A motor's resolver must be turned by hand to its electrical zero and then locked there, at any angle. Its body is 52 mm across and has a round flange, 57 mm across and 2 mm thick, that lies on a flat aluminium face 92 mm wide; three M4 threads, 8 mm deep, are set in that face at 120°, each 33 mm from the resolver's axis. Design the piece that goes under each M4 x 12 screw and holds the flange down, 3,000 a year, for a dry room inside the motor with some vibration.

A round piece needs no aligning while the other hand holds the resolver, and it comes straight off a bar lathe. It is turned from 11SMnPb30, foot outward, parted off, tumbled and zinc-plated.

The head is 13 mm across. From 33 mm out it reaches in to 26.5, so it covers 2 mm of the flange and clears the resolver's body by 0.5. The foot is 8 mm across and also stays 0.5 mm off the flange's edge, so the flange turns freely until the screws are tight.

The foot is 1.85 mm high and the flange 2. The head therefore lands on the flange first, and the cleat leans by about 1° until the far edge of its foot meets the face. That edge is 4 mm from the screw's axis and the flange's edge 4.5, so 4 / 8.5 or 47% of the screw's pull goes into the grip, still plenty for a resolver, which passes on almost no torque. The head is 3 mm thick, which leaves the screw about 6.5 mm of thread with a spring washer under its head. The hole is 4.5 mm.

The part in FreeCAD (millimetres):

```python
"""Cleat, drawn upside down: z = 0 is the top of its head, and the foot points to +Z."""

import FreeCAD as App
import Part
from FreeCAD import Vector

CLEAR = {3: 3.4, 4: 4.5, 5: 5.5, 8: 9}
CLEAT_D = 13
CLEAT_FOOT_D = 8
CLEAT_FOOT_H = 1.85
CLEAT_T = 3


def section(corners):
    """Half a section through Z, by corners (r, z), to revolve."""
    points = [Vector(r, 0, z) for r, z in corners]
    return Part.Face(Part.makePolygon(points + points[:1]))


CLEAT = [(CLEAR[4] / 2, 0), (CLEAT_D / 2, 0), (CLEAT_D / 2, CLEAT_T), (CLEAT_FOOT_D / 2, CLEAT_T), (CLEAT_FOOT_D / 2, CLEAT_T + CLEAT_FOOT_H), (CLEAR[4] / 2, CLEAT_T + CLEAT_FOOT_H)]

cleat = section(CLEAT).revolve(Vector(0, 0, 0), Vector(0, 0, 1), 360)

result = cleat
Part.show(result)
```
